- Job: a long side of the open trough that holds a saw's guide rail in oil and its rack in grease.
- It stands on a steel floor 3,020 long and 220 wide, flush with the floor's long edge. All heights count from the floor's top. After welding the floor is straight only to 3 mm, so it can stand 1.5 high in places. Resin, 5 thick on average, levels the rail and the rack on it, and with them the saddle's path, but not the walls.
- The rack's back lies 10 mm in from that edge. Poured resin must fill the space between rack and wall.
- End buffers inside the trough reach 50 high. A moving saddle passes overhead, its underside at 62.
- A thin cover band lies on the top edge of one wall, and a 3 mm steel lip over the other. The housing that rolls up the band travels with the saddle, its lower edge at 56. A switch on the saddle reaches down to 60 over the lip.
- Load: a few centimetres of oil. On the rack's side also the pinion's push on the rack, up to 2.5 kN, which the resin passes to the wall within 8 mm of the floor. It must not leak.
- 240 a year.

The oil hardly pushes on this wall. The rack's 2.5 kN acts at most 8 mm up and spreads over some 100 mm of wall. In 6 mm steel that gives 2,500 x 8 / (100 x 6² / 6) = 33 N/mm² at the foot, against the 235 of S235. So height and tightness decide it. At 55 mm it stands 5 above the buffers. With the 3 mm lip on top it reaches 58, which leaves 4 under the saddle and 2 under the switch. The other wall has only 1 under the band's housing, and the band takes 0.25 of that. Rolled bar can come 1 mm too wide, so a bar that measures over 55.3 is ground down to 55 before it is welded on. That is not enough for the housing. Where the floor stands 1.5 high, the wall rises with it. With a bar of 55.3 the switch then keeps 2 - 1.5 - 0.3 = 0.2, but the housing has 1 - 0.25 - 1.5 - 0.3 = -1.05 and drags on the band. So the housing must sit 2 mm higher on the saddle, on washers under its foot, which leaves it 0.95.

I take 6 mm flat bar in S235. It leaves 4 mm behind the rack for the resin, and is thick enough to weld oil-tight to the floor. The bar is one piece 3,020 long, the same as the floor, so there is no joint along the bath to leak.

The saw cuts it to length and the ends are deburred by 0.3 mm. It has no holes. The same bar serves both sides.

The part in FreeCAD (millimetres):

```python
"""Y trough wall."""

import FreeCAD as App
import Part
from FreeCAD import Vector

FLAT = 25
EDGE_BREAK = 0.3
SIDE_LENGTH = 3020
WALL = 6
Y_WALL = 55
Y_END = SIDE_LENGTH / 2 - FLAT


def break_ends(shape):
    """Both ends of a sawn length, deburred."""
    box = shape.BoundBox
    edges = [e for e in shape.Edges
             if min(abs(e.CenterOfMass.x - box.XMin), abs(e.CenterOfMass.x - box.XMax)) < 0.01]
    return shape.makeChamfer(EDGE_BREAK, edges)


half = Y_END + FLAT
height = Y_WALL

wall = Part.makeBox(2 * half, WALL, height, Vector(-half, -WALL / 2, 0))

result = break_ends(wall)
Part.show(result)
```
